One of these sits at each end of a servo motor's rotor. It keeps the rotor pack and its magnets from moving endwise, and gives the balancing putty a surface to stick to.

- Shaft seat: 36.05 mm across, steel, running on 4 mm past each end of the pack. At the front a 40 mm collar ends it.
- Magnets: ten, from radius 32.05 to 35.6 mm, 49.8 mm long on a 50 mm pack.
- Glass tape round the magnets, 72 mm across. Fixed parts begin at radius 37 mm.
- The ring must not short the magnets' field at their ends.
- It must stay tight at 110 °C and 3000 rpm with no other fastening.

40,000 a year, two to a motor.

A steel ring would lead flux from one magnet's end to the next, so this one is aluminium, 6061-T6, turned from tube.

Aluminium grows more than the shaft, and that sets the bore. At 35.97 mm it is 0.08 mm tight cold. Warming by 90 K takes away 36 × 90 × 11×10⁻⁶ = 0.036 mm, so 0.04 mm of grip remains at 110 °C.

The outside is 69 mm. That covers the inner 2.4 mm of each magnet's end and stays inside the tape and clear of the fixed parts. The thickness is 4 mm, which fills the seat between pack and collar.

The bore has a 0.5 mm lead-in at both ends for pressing. Outside, only the far edge is chamfered; the edge toward the magnets stays square, so it covers them right out to its rim.

The part in CadQuery (millimetres):

```python
"""Balance ring. Holds the stack and the magnets endwise, and takes the balancing putty"""

import cadquery as cq

LEAD_IN = 0.5
SEAT_D = 36
PRESS_FIT = 0.05
BALANCE_D, BALANCE_T, BALANCE_FIT = 69, 4, 0.08    # still 0.04 tight at 110 C
BALANCE_BORE = SEAT_D + PRESS_FIT - BALANCE_FIT


r, bore = BALANCE_D / 2, BALANCE_BORE / 2
result = (
    cq.Workplane("XY")
    .circle(r)
    .circle(bore)
    .extrude(BALANCE_T)
    .faces(">Z")
    .edges()
    .chamfer(LEAD_IN)
    .faces("<Z")
    .edges(cq.selectors.RadiusNthSelector(0))
    .chamfer(LEAD_IN)
)
```
